- One link of a track that children snap together by hand, without loose pins. Eleven close round a toy's wheel; longer runs make a vehicle's track.
- Wheel, from its axle: rim radius 10.2 mm, 5 mm wide; 11 teeth at mid-width, 2.6 mm round the wheel by 4.4 mm along the axle at the root, tips at 12.8 mm radius.
- The wheel turns between plates 16 mm apart; the track must clear both.
- The toy, up to 4 N, stands on the links, so tooth tips must not reach the floor.
- The joint must survive repeated snapping and unsnapping.
- Quantity: 2.2 million a year.

With no loose pins, each link carries its own: 1.5 mm pins on a 7.6 mm tongue snap into two open ears on the next link. The ears' eyes are 1.7 mm and their mouths 1.1 mm, so an ear springs open by 0.4 mm, at about 5% strain. Polypropylene takes that repeatedly.

The pitch is 6.7 mm. Eleven links then put their flat inner faces 10.3 mm from the axle, just over the rim. The mouths lean by 16.4°, half a link's turn, so a pin goes in straight toward the axle.

A window of 6.3 × 3.8 mm clears the tooth by at least 0.6 mm on each side; its outer edge is chamfered. The bar behind it is only 0.7 mm thick, as are the ears round their eyes. The pad is 12 mm wide and 2.2 mm thick; the ears stand out to 12.9 mm from the axle, only 0.1 mm past the tooth tips. That is too little: the track lies loose on the wheel, and under the toy's weight the rim sinks 0.2 mm onto the bar, so the tips stand 0.1 mm beyond the ears and reach the floor first. The wheel's designer is therefore asked to shorten the teeth by 0.4 mm, to a tip radius of 12.4 mm. That leaves 0.3 mm to the floor, and the teeth still reach 2.1 mm into the window, so the link itself stays as it is. Two side cores form the eyes and mouths, and the gate is on the tongue.

CAD program (FreeCAD, mm):

```python
"""Track link. A pad with a window for the tooth; the pins of the next link's tongue snap into its two open ears.
The origin is the middle of the link: X runs along the wheel's axle, which lies at Z = -11.4, Y along the track, Z outward."""

import FreeCAD as App
import Part
from FreeCAD import Vector
from math import asin, cos

links, link_pitch, link_w, link_h = 11, 6.7, 12, 2.2
tongue_w, ear_r, link_play = 7.6, 1.55, 0.15
pin_d, eye_d, mouth_w, mouth_lead = 1.5, 1.7, 1.1, 1.6  # the ear opens 0.4 for the pin, at 5% strain
window_l, window_w, window_at, window_chamfer = 6.3, 3.8, 0.5, 0.3
link_half_turn = 180 / links
lip_angle = asin(mouth_lead / 2 / ear_r)
X = Vector(1, 0, 0)


def ear_opening():
    """An ear's eye, and the mouth through which the pin snaps in from outside, straight toward the axle."""
    jaw = [(mouth_w / 2, 0), (mouth_w / 2, eye_d / 2), (mouth_lead / 2, ear_r * cos(lip_angle)), (mouth_lead / 2, 2 * ear_r)]
    outline = jaw + [(-y, z) for y, z in jaw[::-1]] + jaw[:1]
    mouth = Part.Face(Part.makePolygon([Vector(-link_w / 2, y, z) for y, z in outline])).extrude(X * link_w)
    mouth.rotate(Vector(0, 0, 0), X, link_half_turn)
    eye = Part.makeCylinder(eye_d / 2, link_w, Vector(-link_w / 2, 0, 0), X)
    return eye.fuse(mouth).translated(Vector(0, -link_pitch / 2, 0))


hinge, ear_w = link_pitch / 2, (link_w - tongue_w) / 2 - link_play
heel, shoulder = link_h / 2 + link_play - hinge, hinge - ear_r - link_play

pad = Part.makeBox(link_w, shoulder - heel, link_h, Vector(-link_w / 2, heel, -link_h / 2))

x, r = -tongue_w / 2, link_h / 2
tongue = Part.Face(Part.Wire([
    Part.makeLine(Vector(x, 0, r), Vector(x, 0, -r)),
    Part.makeLine(Vector(x, 0, -r), Vector(x, hinge, -r)),
    Part.Arc(Vector(x, hinge, -r), Vector(x, hinge + r, 0), Vector(x, hinge, r)).toShape(),
    Part.makeLine(Vector(x, hinge, r), Vector(x, 0, r)),
])).extrude(X * tongue_w)

r = window_w / 2
c = window_l / 2 - r
low, high = window_at - r, window_at + r
window = Part.Face(Part.Wire([
    Part.makeLine(Vector(-c, low, -link_h), Vector(c, low, -link_h)),
    Part.Arc(Vector(c, low, -link_h), Vector(c + r, window_at, -link_h), Vector(c, high, -link_h)).toShape(),
    Part.makeLine(Vector(c, high, -link_h), Vector(-c, high, -link_h)),
    Part.Arc(Vector(-c, high, -link_h), Vector(-c - r, window_at, -link_h), Vector(-c, low, -link_h)).toShape(),
])).extrude(Vector(0, 0, 2 * link_h))

part = pad.fuse(tongue).removeSplitter().cut(window)
rim = [e for e in part.Edges
       if all(abs(v.Z - link_h / 2) < 1e-4 and abs(v.X) < window_l / 2 for v in e.Vertexes)]
part = part.makeChamfer(window_chamfer, rim)

opening = ear_opening()
ears = []
for x in (link_w / 2 - ear_w, -link_w / 2):
    ear = Part.makeCylinder(ear_r, ear_w, Vector(x, -hinge, 0), X)
    ear = ear.fuse(Part.makeBox(ear_w, hinge, link_h, Vector(x, -hinge, -link_h / 2)))
    ears.append(ear.cut(opening))

pin = Part.makeCylinder(pin_d / 2, link_w, Vector(-link_w / 2, hinge, 0), X)

result = part.multiFuse(ears + [pin]).removeSplitter()
Part.show(result)
```
